Two radio aerials hang from the rear crossbar of a spraying drone's landing gear, each from one of these pieces. Taking the aerial's vertical axis as datum, the crossbar is a horizontal 16 mm tube of 6061 whose axis lies 21.4 mm away, on the same level as the piece. The aerial's panel socket has a 6.35 mm thread that reaches 11 mm below its seat; a nut 1.6 mm thick goes on it and the aerial needs the rest, about 7 mm. Crop stems may brush the aerial's tip, 110 mm below, with 5 N. The gear is welded, heat-treated and powder-coated as a whole. Yearly need: 600.

The socket's short thread sets the thickness: 11 mm less the nut and the aerial leaves about 2 mm. I take 2 mm sheet.

It is 6061, like the crossbar, because it is welded on and then aged with the gear. Laser cutting gives the whole outline, and nothing needs bending.

The shape is a strip 16 mm wide with a round end about a 6.7 mm hole, which leaves 4.65 mm of metal beside the thread. Its straight edge lies 13.4 mm from the hole, where it meets the back of the tube at mid-height, so it can be welded from above and below.

A 5 N brush at the tip bends the tab with 0.55 N m. Across the hole, where 9.3 x 2 mm is left, that is about 89 MPa, without counting the nut's support.

The model, in CadQuery:

```python
"""Aerial tab. Its straight edge is welded to the back of the rear crossbar; the origin lies in its hole."""

import math
import cadquery as cq

ROTOR_CIRCLE = 1640
REAR_HEADING = 66  # of the arms, from +x
LEG_X = 161  # the legs are bolted up into the outer front and rear clamps
AERIAL_Y = 215
LEG_KNEE_Z = 440
LEG_SPLAY = (136, 95)
SLEEVE_D = 36
BAR_D = 16
REAR_BAR_Z = 250
AERIAL_TAB = (16, 2)
SMA_HOLE = 6.7

REAR = 1

# the rear right rotor, and the leg's knee below its arm
MOTOR_X = ROTOR_CIRCLE / 2 * math.cos(math.radians(60))
MOTOR_Y = ROTOR_CIRCLE / 2 * math.sin(math.radians(60))
KNEE_Y = MOTOR_Y - (MOTOR_X - LEG_X) * math.tan(math.radians(REAR_HEADING))


def on_leg(z):
    """The y of the rear right leg's axis at that height."""
    return KNEE_Y + LEG_SPLAY[REAR] * (LEG_KNEE_Z - z) / (LEG_KNEE_Z - SLEEVE_D / 2)


REAR_BAR_Y = on_leg(REAR_BAR_Z)
TAB_LENGTH = AERIAL_Y - REAR_BAR_Y - BAR_D / 2  # from the hole to the crossbar

tab = (
    cq.Workplane("XY")
    .circle(AERIAL_TAB[0] / 2)
    .extrude(AERIAL_TAB[1])
    .union(
        cq.Workplane("XY")
        .center(0, -TAB_LENGTH / 2)
        .rect(AERIAL_TAB[0], TAB_LENGTH)
        .extrude(AERIAL_TAB[1])
    )
    .faces(">Z")
    .workplane(origin=(0, 0, 0))
    .hole(SMA_HOLE)
)

result = tab
```
